This cover closes one flank of a slider between its base and a thin steel dust strip. Heights are from the base's mounting face, distances from the centre plane.

- It stands on a ledge 19 high, against a lip whose outer face is 13 out and 20 high.
- End blocks 340 mm apart each have a boss that reaches 9 mm in between the covers. Its flanks are 13 out, with M2.5 threads 24.5 high and 5.5 mm in from each end, and its top is 8.2 out.
- Mounting screw heads, 5.5 mm across, stand on the ledge 18 out.
- The slider inside is 11.5 out up to 28.2 high, and narrows to a neck 8 out above 31.1.
- The dust strip lies 39 high and reaches 12 out. A magnet strip 2.4 x 1.2 mm, centred 10.6 out, holds it down but must not rub on it.
- Users may hook a small position switch anywhere along the outside, 30 to 36 high.
- 12,000 a year, one shape for both flanks.

Every feature but two screw holes runs the full length, so an anodised 6063-T6 extrusion is the natural form, sawn and drilled in a jig. The holes lie symmetrically about the middle, so one piece turned end for end fits the other flank.

The outer face is 15 mm out, which leaves 0.25 mm to the mounting screws' heads, and the wall below is 2 mm thick. At the top the section turns inward to 8.4 mm, leaving 0.4 mm beside the slider's neck. The dust strip therefore overlaps the cover by 3.6 mm.

The magnet's groove is 2.7 mm wide and 1.4 deep, so the magnet lies 0.2 mm under the strip and never touches it. The switch slot has a 3.2 mm mouth and opens to 4.8 mm inside, which lets a switch hook in behind its edge. At 339.6 mm long, the cover drops between the end blocks with 0.2 mm at each end.

The model, in FreeCAD:

```python
"""Side cover."""

import math
import FreeCAD as App
import Part
from FreeCAD import Vector

CLEAR = {2: 2.2, 2.5: 2.8, 3: 3.4, 4: 4.5}
BASE_L = 340
BASE_H = 19
TOP_H, SIDE_L, SIDE_X, SIDE_IN_X = 39, BASE_L - 0.4, 15, 13
SLOT_X = 8.4  # half the slot in which the slider runs
MAGNET_X, MAGNET_W, MAGNET_T = 10.6, 2.4, 1.2
MAGNET_PLAY, MAGNET_SUNK = 0.15, 0.2  # at each side, and under the strip
SIDE_SHOULDER, SIDE_TOP_X = 29.6, 14.4
SWITCH_SLOT = [(14, 30.4, 0.5), (11.6, 30.4, 0.8), (11.6, 35.2, 0.6), (13.3, 35.2), (13.3, 33.6, 0.3), (SIDE_TOP_X, 33.6, 0.4)]
SIDE_INSIDE = [(SLOT_X, TOP_H, 0.3), (SLOT_X, 36.8, 0.5), (10, 35.3, 0.5), (10, 30.3, 0.5), (SIDE_IN_X, 28.2, 0.5)]
SIDE_SCREW_Y, SIDE_SCREW_H = 5.5, 24.5


def outline(corners, y):
    """The face at y through the corners (x, z) or (x, z, radius); the first corner is sharp."""
    points = [Vector(corner[0], y, corner[1]) for corner in corners]
    edges = []
    last = points[0]
    for i in range(1, len(corners)):
        point = points[i]
        if len(corners[i]) == 3:
            radius = corners[i][2]
            back = (points[i - 1] - point).normalize()
            ahead = (points[(i + 1) % len(points)] - point).normalize()
            inward = (back + ahead).normalize()
            half = back.getAngle(ahead) / 2
            reach = radius / math.tan(half)
            start, end = point + back * reach, point + ahead * reach
            middle = point + inward * (radius / math.sin(half) - radius)
            edges.append(Part.LineSegment(last, start).toShape())
            edges.append(Part.Arc(start, middle, end).toShape())
            last = end
        else:
            edges.append(Part.LineSegment(last, point).toShape())
            last = point
    edges.append(Part.LineSegment(last, points[0]).toShape())
    return Part.Face(Part.Wire(edges))


def side_cover_section():
    inner, outer, floor = MAGNET_X - MAGNET_W / 2 - MAGNET_PLAY, MAGNET_X + MAGNET_W / 2 + MAGNET_PLAY, TOP_H - MAGNET_T - MAGNET_SUNK
    return [(SIDE_IN_X, BASE_H), (SIDE_X - 0.8, BASE_H), (SIDE_X - 0.8, BASE_H + 0.6), (SIDE_X, BASE_H + 0.8, 0.3), (SIDE_X, SIDE_SHOULDER, 1), *SWITCH_SLOT,
            (SIDE_TOP_X, TOP_H, 1.2), (outer, TOP_H), (outer, floor), (inner, floor), (inner, TOP_H), *SIDE_INSIDE]


cover = outline(side_cover_section(), SIDE_L / 2).extrude(Vector(0, -SIDE_L, 0))
for end in (-1, 1):
    screw = Vector(0, end * (BASE_L / 2 - SIDE_SCREW_Y), SIDE_SCREW_H)
    cover = cover.cut(Part.makeCylinder(CLEAR[2.5] / 2, SIDE_X + 1, screw, Vector(1, 0, 0)))

result = cover
Part.show(result)
```
